- At least twenty micro tubes of 1.5 or 2 ml are to be carried through full turns at 20 rpm.
- Each tube: 10.5 to 10.9 mm across, rim 13 mm, 38 mm long below the rim, 0.03 N filled. Its cone begins about 20 mm below the rim.
- Tubes enter from above by hand, below 15 N, and must not drop out upside down.
- The rack sits in a frame. From the bay's centre: neighbours at 82 mm pitch; length 143 mm; corners cut between y 46 (half width 41) and y 71 (half width 31); ledge 7.5 mm below the frame's top, 2.5 mm wide.
- In the middle of each end rail: a lip 2.5 mm thick over a pocket 14 mm wide, its underside sloping 20° down and outward; the ledge is open there for 29 mm.
- On each end rail, from 15 to 22 mm either side of the bay's centre line: a lug as high as the frame, reaching in to y 69.7. The rack must clear it.
- Removed by hand without tools, then washed.
- Toolroom limit: no steel blade under 1 mm.
- Build rate: 3,000 a year.

Twenty-four holders fit, in four rows of six. Rows stand 16 mm apart in pairs, which leaves 3 mm between rims, and the holders of a row are 20 mm apart. The piece is moulded in acetal with a straight pull, so its grips and latches are part of it.

Each holder has an 11 mm bore, a collar 7.5 mm high and a half wall 18 mm high. The cone begins at about the plate, so a sleeve below would touch nothing and there is none. Instead the slits begin only 2.5 mm above the plate. This makes the tongue long enough to follow a leaning tube.

The tongue is 3.6 mm wide and thins to 0.7 mm at its tip. Its nose bends back about 1.3 mm for a 10.8 mm tube. The walls stand back to back in pairs, so the tongues have free space behind them.

Two U springs with finger tabs hold the rack. Their sloping barbs wedge it onto the ledge, so it doesn't knock as it turns over.

CAD program (build123d, mm):

```python
"""Small rack."""

from math import hypot, radians, tan
from typing import NamedTuple
from build123d import *

DRAFT = 1
RIB_DRAFT = 0.55
TRAY_T = 10
TRAY_WALL = 2.5
RACK_OUTLINE, RACK_R, RACK_WALL, RACK_PLAY = [(40.8, 46), (31, 71.3)], 5, 2, 0.25
RACK_DEPTH = TRAY_T - TRAY_WALL
SLOT_HALF = 23.5
SLOT_Y = 64
SKIRT_LEAD, SKIRT_ANGLE = 2, 30  # the skirt's bevel finds the bay
GATE_ROOM = 0.3  # the skirt stands back on the gate's side, so that the vestige passes frame and neighbours
RACK_FILLET, SHUT_OFF = 0.9, 4  # inside corners under the plate; lean of edges where the mould's halves meet
TAB_HALF, TAB_H, LATCH_T, LATCH_DROP, LATCH_Y = 13, 10.5, 1.4, 17, 71
BARB = 2
BARB_HALF = 5
CATCH_ANGLE = 20
LATCH_PRELOAD = 0.4
SLIT, HOLDER_DRAFT, LEAD_IN, LAND = 1, 0.8, 0.45, 0.5  # a slit is as wide as the thinnest blade of steel
WALL_EDGE, NOSE_SHARE = 0.06, 0.65  # the tall wall begins this share of the diameter past the axis; the nose's share of the tongue
TONGUE_LEAN = 4  # a free tongue leans inward by this angle
SLEEVE_DROP = (RACK_DEPTH, 27)  # under the plate, at the open side and under the tongue


class Holder(NamedTuple):
    tube: float  # under its cap
    bore: float  # at the collar's narrowest
    outside: float
    collar: float
    height: float
    tongue: float  # width
    tip: float  # the tongue's thickness at its end
    root: float  # height at which the slits begin
    nose: float  # from the axis to the tongue's nose
    crest: float  # height of the nose
    blend: float
    sleeve: bool
    places: list  # x, y and the direction of the tall wall


SMALL = Holder(10.8, 11, 14, 7.5, 18, 3.6, 0.7, 2.5, 3.6, 16, 4, False, [(x + s * 8, 20 * (k - 2.5), 90 + s * 90) for x in (-19, 19) for s in (-1, 1) for k in range(6)])
SLOPE, HOLDER_SLOPE, SLIT_SLOPE, SHUT_SLOPE = (tan(radians(angle)) for angle in (DRAFT, HOLDER_DRAFT, RIB_DRAFT, SHUT_OFF))


def quartered(corners):
    """The outline that has these corners in each quadrant."""
    half = corners + [(-x, y) for x, y in reversed(corners)]
    return half + [(-x, -y) for x, y in half]


def rack_plan(grow=0, reach=0):
    """The rack's outline; reach widens it by that much a side, and stays 0 here."""
    with BuildSketch() as plan:
        Polygon(*quartered([(x + reach, y) for x, y in RACK_OUTLINE]), align=None)
        fillet(plan.vertices(), RACK_R)
        offset(amount=grow)
    return plan.sketch


def drafted(plan, z, height, angle=DRAFT):
    """The plan, from z upward; a positive angle narrows it."""
    with BuildPart() as part:
        extrude(Pos(Z=z) * plan, height, dir=(0, 0, 1))
        draft(part.faces().filter_by(Axis.Z, reverse=True), Plane.XY.offset(z), angle)
    return part.part


def catch_z(y):
    """Height of the sloping face that a barb catches under, from the top of the frame."""
    return -TRAY_WALL - (y - RACK_OUTLINE[1][1] - RACK_PLAY) * tan(radians(CATCH_ANGLE))


def bore_radius(holder, z):
    """The bore has its waist at the tongue's root, and widens toward both ends."""
    return holder.bore / 2 + (abs(z - holder.root) - max(holder.root - holder.collar, 0)) * HOLDER_SLOPE


def wall_radius(holder, z):
    return holder.outside / 2 - z * HOLDER_SLOPE


def scoop(holder, slope=2 * SLOPE):
    """The open side of a holder, above its collar."""
    reach, rise = holder.outside, holder.height + 1 - holder.collar
    edge = WALL_EDGE * reach
    with BuildPart() as part:
        with BuildSketch(Plane.XZ) as side:
            Polygon((-reach, holder.collar), (edge, holder.collar), (edge + slope * rise, holder.collar + rise), (-reach, holder.collar + rise), align=None)
            fillet(side.vertices().sort_by_distance((edge, holder.collar))[0], holder.blend)
        extrude(amount=reach, both=True)
    return part.part


def strip(profile, width, z, slope):
    """What lies at +x of a turned profile: this wide at height z, narrowing upward by slope a side."""
    low, high = [(width / 2 - step * slope, z + step) for step in (-50, 50)]
    with BuildPart() as part:
        with BuildSketch(Plane.XZ.rotated((0, 0, 180))):
            Polygon(*profile, align=None)
        revolve()
        with BuildSketch(Plane.YZ.offset(1)):
            Polygon(low, high, (-high[0], high[1]), (-low[0], low[1]), align=None)
        extrude(amount=50, mode=Mode.INTERSECT)
    return part.part


def tongue_face(holder):
    """A tongue's inside, from its root to its nose."""
    waist = bore_radius(holder, holder.root)
    return [(waist, holder.root), (waist - (holder.crest - holder.root) * tan(radians(TONGUE_LEAN)), holder.crest)]


def make_tongue(holder):
    root, (face, crest) = tongue_face(holder)
    top, reach = holder.height, face - holder.nose
    profile = [root, (wall_radius(holder, holder.root), holder.root), (face + holder.tip, top), (face + 0.05, top), (face, crest)]
    with BuildPart() as tongue:
        add(strip(profile, holder.tongue, holder.root, SLIT_SLOPE))
        with BuildSketch(Plane.XZ):
            Polygon((face + 0.3, crest - reach), (face + 0.3, top - 0.2), (face - 0.2, top - 0.2), (holder.nose, crest + LAND), (holder.nose, crest), align=None)
        extrude(amount=NOSE_SHARE * holder.tongue / 2, both=True)
    return tongue.part


def on_rim(holder, radius, edge):
    """Whether this edge bounds the top of the holder's inside or outside."""
    x, y, z = edge @ 0.5
    return edge.bounding_box().min.Z > holder.collar - 0.1 and abs(z - holder.root) > 0.1 and abs(hypot(x, y) - radius(holder, z)) < 0.1


def make_holder(holder):
    """A collar and a tall half wall at +x. The wall's tongue presses the tube against the far side of the collar. A sleeve under the plate, which this rack's holders don't have, would keep it from leaning away."""
    r, top, foot = holder.outside / 2, holder.height, holder.outside / 30
    low = -SLEEVE_DROP[1] if holder.sleeve else -RACK_WALL
    sleeve = [(r + (low + RACK_WALL) * HOLDER_SLOPE, low), (r, -RACK_WALL)] if holder.sleeve else []
    with BuildPart() as part:
        with BuildSketch(Plane.XZ.rotated((0, 0, 180))) as section:
            Polygon(*sleeve, (r + RACK_FILLET + 0.05, -RACK_WALL), (r + foot + 0.1, 0), (r, 0), (wall_radius(holder, top), top),
                    *[(bore_radius(holder, z), z) for z in (top, holder.root, low)], align=None)
            fillet(section.vertices().sort_by_distance((r, 0))[0], foot - 0.1)
            if sleeve:
                fillet(section.vertices().sort_by_distance(sleeve[1])[0], RACK_FILLET)
        revolve()
        add(scoop(holder), mode=Mode.SUBTRACT)
        fillet(part.edges().group_by(Axis.Z)[-1].filter_by(GeomType.LINE), holder.blend / 3)
        for radius, soften in ((wall_radius, fillet), (bore_radius, chamfer)):  # the rim is round outside and has a lead-in inside
            soften([edge for edge in part.edges() if on_rim(holder, radius, edge)], LEAD_IN)
        if sleeve:
            split(bisect_by=Plane((-r, 0, -SLEEVE_DROP[0]), z_dir=(SLEEVE_DROP[1] - SLEEVE_DROP[0], 0, holder.bore)))
        with BuildSketch(Plane.YZ):  # room for the tongue and its two slits
            with Locations((0, holder.root)):
                Trapezoid(holder.tongue + 2 * (SLIT + top * SLIT_SLOPE), top, 90 + RIB_DRAFT, align=(Align.CENTER, Align.MIN))
        extrude(amount=r + 1, mode=Mode.SUBTRACT)
        add(make_tongue(holder))
    return part.part


def make_latch(filled=False):
    """A U spring at +y, with a barb and a finger tab on its outer leg; filled, its outline for the tool."""
    back, bend = SLOT_Y - LATCH_T, (LATCH_Y - LATCH_T - SLOT_Y) / 2 - 0.2
    with BuildPart() as latch:
        with BuildSketch(Plane.YZ) as side:
            Polygon((back, -RACK_DEPTH), (back + 0.1, -LATCH_DROP), (LATCH_Y - 0.1, -LATCH_DROP), (LATCH_Y, -RACK_DEPTH), (LATCH_Y - 0.2, TAB_H),
                    (LATCH_Y - LATCH_T + 0.2, TAB_H), (LATCH_Y - LATCH_T, -RACK_DEPTH), align=None)
            fillet(side.vertices().group_by(Axis.Y)[0], bend + LATCH_T)
            if not filled:
                with BuildSketch(Plane.XY, mode=Mode.SUBTRACT) as gap:
                    Polygon((SLOT_Y, -RACK_DEPTH), (SLOT_Y + 0.1, LATCH_T - LATCH_DROP), (LATCH_Y - LATCH_T - 0.1, LATCH_T - LATCH_DROP), (LATCH_Y - LATCH_T, -RACK_DEPTH), align=None)
                    fillet(gap.vertices().group_by(Axis.Y)[0], bend)
        extrude(amount=TAB_HALF + 1, both=True)
        with BuildSketch(Plane.XZ) as face:
            half = [(TAB_HALF - 0.7, -LATCH_DROP - 1), (TAB_HALF, -RACK_DEPTH), (TAB_HALF - 0.8, TAB_H - 0.1)]
            Polygon(*half, *[(-x, z) for x, z in reversed(half)], align=None)
            fillet(face.vertices().group_by(Axis.Y)[-1], 3)
        extrude(amount=-2 * LATCH_Y, mode=Mode.INTERSECT)
        with Locations((0, LATCH_Y - 0.35 + 40, TAB_H / 2)):
            Sphere(40, mode=Mode.SUBTRACT)  # thumb dimple
        with BuildSketch(Plane.YZ):
            tip, heel = [(y, catch_z(y - LATCH_PRELOAD)) for y in (LATCH_Y + BARB, LATCH_Y - 0.5)]
            Polygon((heel[0], -RACK_DEPTH), (LATCH_Y, -RACK_DEPTH), (tip[0], tip[1] - LAND), tip, heel, align=None)
        extrude(amount=BARB_HALF, both=True)
    return latch.part


def latch_slots(grow=0):
    with BuildSketch() as slots:
        with Locations([(0, s * (SLOT_Y + 10)) for s in (-1, 1)]):
            Rectangle(2 * (SLOT_HALF + grow), 2 * (10 + grow))
    return [drafted(slot, -RACK_DEPTH, RACK_DEPTH + 1, -DRAFT) for slot in slots.faces()]


def rack_block(inset=0):
    """The rack's plate and bevelled skirt as a solid, with a slot for each latch; with inset, the room inside."""
    bevel = 0 if inset else SKIRT_LEAD
    with BuildPart() as block:
        add(drafted(rack_plan(-inset), bevel - RACK_DEPTH, RACK_DEPTH - bevel - inset))
        if bevel:
            add(drafted(rack_plan(), bevel - RACK_DEPTH, -bevel, -SKIRT_ANGLE))
        add(latch_slots(inset), mode=Mode.SUBTRACT)
    return block.part


def holder_places(holder):
    return [Location((x, y, 0), turn) for x, y, turn in holder.places]


holder = SMALL

one, latch = make_holder(holder), make_latch()
with BuildPart() as rack:
    add(rack_block())
    add(rack_block(RACK_WALL), mode=Mode.SUBTRACT)
    fillet(rack.edges().filter_by(Plane.XY).filter_by_position(Axis.Z, -RACK_WALL - 0.1, -RACK_WALL + 0.1), RACK_FILLET)
    split(bisect_by=Plane((RACK_OUTLINE[0][0] - GATE_ROOM, 0, SKIRT_LEAD - RACK_DEPTH), z_dir=(1, 0, SLOPE)), keep=Keep.BOTTOM)
    with Locations(holder_places(holder)):
        Cylinder(holder.outside / 2, 2 * RACK_WALL, mode=Mode.SUBTRACT)
        add(one)
    with PolarLocations(0, 2):
        add(latch)

result = rack.part
```
